Two thousand a year are needed to close in the belt drive of a linear module.
- Datum: the outer face of the motor plate, and the screw axis.
- Plate: 146 x 62 mm. It reaches 30.5 mm beyond both shaft axes, which are 85 mm apart, and 31 mm above and below them.
- Inside: a 31 mm pulley on the screw, reaching 28.5 mm out; a 36 mm flanged pulley on the motor, reaching 21.5 mm out. The belt's back runs 17 mm above and below the axes, up to 19.3 mm out. The screw's pulley can shift 1.5 mm sideways.
- Fixing: two M4 screws come through the plate 48 mm from the screw axis and 25.5 mm above and below, and reach in 10.5 mm.
- Loads: knocks and leaning hands; workshop dust.

A deep box with screw bosses, knocked about in a workshop, suits a die casting at this volume. It is A380, powder coated.

The rim matches the plate, 146 x 62 mm. The cover is 36.5 mm deep with a 2.5 mm wall, so it is 34 mm deep inside and clears the screw's pulley by 5.5 mm.

Draft is 0.8 degrees outside and 1.2 degrees inside. The inside corners are rounded to help the metal flow.

The screws come from behind, so the outside has no holes. Their two bosses are 8 mm wide and run into the long walls, which avoids thin free-standing posts. They stay 4 mm clear of the belt. The threads are tapped 12 mm deep for the screws' 10.5 mm.

CAD program (build123d, mm):

```python
"""Belt cover.

The rim lies on the motor plate's outer face at x = 0, and the cover reaches out towards -x.
The screw axis is at y = 0, z = 41, and the motor's at y = 85.
"""

from build123d import *

AXIS_Z = 41
PITCH = {3: 0.5, 4: 0.7, 5: 0.8, 6: 1}
BOX_THREAD = 12
BOX_H = 62
BOX_END = 30.5
BOX_DEPTH = 36.5
BOX_CHAMFER = 2
BOX_WALL = 2.5
MOTOR_Y = 85
BOX_W = MOTOR_Y + 2 * BOX_END
BOX_HOLES = [(48, AXIS_Z + t * 25.5) for t in (-1, 1)]
BOX_BOSS = 8
DOWN = (Align.CENTER, Align.CENTER, Align.MAX)
PLUS_X = Rot(0, 90, 0)


def on_x(x, points, way):
    return [Pos(x, y, z) * way for y, z in points]


def drill(places, d, depth):
    with Locations(*places):
        Cylinder(d / 2, depth, align=DOWN, mode=Mode.SUBTRACT)


def tap(places, d, depth):
    drill(places, d, depth)
    drill(places, d - PITCH[d], depth + 3 * PITCH[d])


def belt_cover_casting():
    rim = Plane.YZ.shift_origin((0, MOTOR_Y / 2, AXIS_Z))
    with BuildPart() as cover:
        with BuildSketch(rim):
            Rectangle(BOX_W, BOX_H)
        extrude(amount=-BOX_DEPTH, taper=0.8)  # draft
        chamfer([e for e in cover.edges() if e.center().X < -1], BOX_CHAMFER)
        with BuildPart(mode=Mode.SUBTRACT) as hollow:
            with BuildSketch(Plane.YZ) as room:
                with Locations((MOTOR_Y / 2, AXIS_Z)):
                    Rectangle(BOX_W - 2 * BOX_WALL, BOX_H - 2 * BOX_WALL)
                for y, z in BOX_HOLES:
                    with Locations((y, z + (3 if z > AXIS_Z else -3))):
                        SlotCenterToCenter(6, BOX_BOSS, rotation=90, mode=Mode.SUBTRACT)
                fillet([v for v in room.vertices() if abs(v.X - BOX_HOLES[0][0]) < BOX_BOSS and abs(v.Y - AXIS_Z) > 28], 2.5)
                fillet([v for v in room.vertices() if abs(v.X - MOTOR_Y / 2) > MOTOR_Y / 2], 4)
            extrude(amount=BOX_WALL - BOX_DEPTH, taper=1.2)
            fillet(hollow.edges().group_by(Axis.X)[0], 1.5)
    return cover.part


with BuildPart() as cover:
    add(belt_cover_casting())
    tap(on_x(0, BOX_HOLES, PLUS_X), 4, BOX_THREAD)

result = cover.part
```
